When someone pushes a weight plate home on a storage rack's peg, something must stop it softly before it strikes the bolts. Heights are from the flange at the peg's root.

- The peg is round, 25.2 mm with its coat. A weld bead of 2.5 mm runs round its root. The flange is 90 mm long, in line with the two bolts, and 40 wide.
- Two bolts stand 33 mm from the peg's axis, with washers 20 across. Their tips rise to 15. Another bolt tip near the top pegs rises to 17.
- The plate may weigh 20 kg and arrive at 0.3 m/s. Its bore is 26 to 31 mm.
- The part goes on by hand after the peg is coated, and stays put without fixings.
- Plates need the peg from 39 mm outward.
- 120,000 a year.

The plate brings 0.5 x 20 x 0.3² = 0.9 J, which a thick ring of natural rubber can take.

It is 20 thick, so its face stands 5 above the nearest bolts and 3 above the other one. I estimate that it gives 2.6 mm under the blow, which is close to that 3 and must be tested.

The outside is 45 across, about 45.8 once stretched onto the peg, and just fits between the washers, whose inner edges are 46 apart. That is well over the largest bore, 31, so no plate slips over it. The bore is 24, so the ring stretches onto the peg and grips. A washer that sits off centre may press a little into the rubber, which does no harm.

A 3.5 mm chamfer at the bottom of the bore clears the weld bead, and the ring lies flat on the flange. It hangs over the flange's long edges by nearly 3 at each side, but about nine tenths of its foot is borne. The outer top edge is rounded to 3. The shape is simple and thick, which suits compression moulding, with the mould parting at the flat bottom face.

The part in CadQuery (millimetres):

```python
"""Rubber ring."""

import cadquery as cq

PEG_D = 25
RING_D, RING_R = 45, 3
RING_T = 20  # thick enough to stand 5 proud of the peg bolts' tips, for a stroke of 3 under a plate
RING_BORE = PEG_D - 1  # stretched onto the peg
WELD_RELIEF = 3.5

ring = (
    cq.Workplane("XY")
    .circle(RING_D / 2)
    .circle(RING_BORE / 2)
    .extrude(RING_T)
    .faces(">Z")
    .edges(cq.selectors.RadiusNthSelector(-1))
    .fillet(RING_R)
    .faces("<Z")
    .edges(cq.selectors.RadiusNthSelector(0))
    .chamfer(WELD_RELIEF)
)

result = ring
```
